- 200,000 a year, for the tail of a small toy drone.
- Job: let light from lamps on a circuit board show behind the aircraft, and close the opening in the tail wall.
- Datum: middle of the opening's lower edge, on the wall's outer face.
- Opening: 14 mm wide at the bottom, 6.1 mm high and open at the top, with each side leaning out 1°. The wall is 1.05 to 1.2 mm thick.
- An upper shell comes down last, and its flat edge closes the opening at 6.1 mm.
- The board ends 6.6 mm inside the outer face, with its top 4.2 mm below the datum.
- Room: 4 mm inward from the outer face and 3 mm outward.
- It must not fall out or be pushed in by a finger. Dry use.

The piece has to pass light and stay in an open-topped notch, so I mould it in clear polycarbonate and let the two shells trap it. It needs no screw or glue.

Seen from above it is an H. Its two grooves are 1.4 mm wide and slide down over the wall. Flanges inside and outside overlap the notch by about 1 mm a side, so a finger cannot push it through either way. It is 6.1 mm high, so the upper shell's edge closes directly on it.

The middle is cut away from the inside over 11 mm of width. That leaves a window about 1.5 mm thick, close to the 1.25 mm flanges, and lets light in from the board below. All sides taper 0.6° downward, which frees the piece from its mould and helps it into the notch.

CAD program (build123d, mm):

```python
"""Tail lamp, drawn in the aircraft's coordinates: +y points out behind the tail and +z up.

The brief's datum is at (0, 40.5, 35); the wall's outer face leans out from there to y = 40.6 at the top of the opening.
"""

import math
from build123d import *

WALL = 1.05
RIB_DRAFT = 0.6
GAP = 0.1  # between mouldings that meet at a seam
TAIL_SEAM_Z = 41.1
TAIL_Y = 40.6
LAMP_HALF = 7
LAMP_Z = 35
LAMP_LAP = 1.2
LAMP_T = 1.25


def outline(points, inset=0.0):
    """A closed wire through corners (x, y[, radius]), anticlockwise, moved inward by inset."""
    corners = []
    for before, here, after in zip(points[-1:] + points[:-1], points, points[1:] + points[:1]):
        at = Vector(*here[:2])
        into, out = (at - Vector(*before[:2])).normalized(), (Vector(*after[:2]) - at).normalized()
        turn = math.atan2(into.cross(out).Z, into.dot(out))
        mitre = Vector(-into.Y - out.Y, into.X + out.X) / (1 + into.dot(out))
        at += mitre * inset
        radius = max(here[2] - math.copysign(1, turn) * inset, 0.2) if len(here) > 2 and here[2] else 0
        reach, bulge = radius * math.tan(abs(turn) / 2), math.copysign(radius / math.cos(turn / 2) - radius, turn)
        corners.append((at - into * reach, at + mitre.normalized() * bulge, at + out * reach, radius))
    edges = []
    for (start, middle, end, radius), following in zip(corners, corners[1:] + corners[:1]):
        if radius:
            edges.append(Edge.make_three_point_arc(start, middle, end))
        edges.append(Edge.make_line(end, following[0]))
    return Wire(edges)


def both_sides(half):
    """The corners on the +x side and their mirror images."""
    return half + [(-corner[0], *corner[1:]) for corner in half[::-1] if corner[0]]


def rect(x0, x1, y0, y1, radius=0):
    (x0, x1), (y0, y1) = sorted((x0, x1)), sorted((y0, y1))
    return [(x0, y0, radius), (x1, y0, radius), (x1, y1, radius), (x0, y1, radius)]


def slope(angle):
    return math.tan(math.radians(angle))


def prism(points, start, end, draft=0.0, plane=Plane.XY, inset=0.0):
    """The outline drawn from start to end along the plane's normal, narrowing by draft."""
    first = plane.offset(start) * outline(points, inset)
    if not draft:
        return Solid.extrude(Face(first), plane.z_dir * (end - start))
    return Solid.make_loft([first, plane.offset(end) * outline(points, inset + abs(end - start) * slope(draft))], ruled=True)


outer, inner, half = TAIL_Y + 0.05, TAIL_Y - WALL - 0.3, LAMP_HALF - GAP
plan = [(half + LAMP_LAP, inner - LAMP_T), (half + LAMP_LAP, inner), (half, inner), (half, outer), (half + LAMP_LAP, outer), (half + LAMP_LAP, outer + LAMP_T)]
with BuildPart() as lamp:
    add(prism(both_sides(plan), TAIL_SEAM_Z, LAMP_Z, RIB_DRAFT))
    add(prism(rect(1.4 - half, half - 1.4, inner - 2, outer - 0.3), TAIL_SEAM_Z + 1, LAMP_Z - 1, -RIB_DRAFT), mode=Mode.SUBTRACT)

result = lamp.part
```
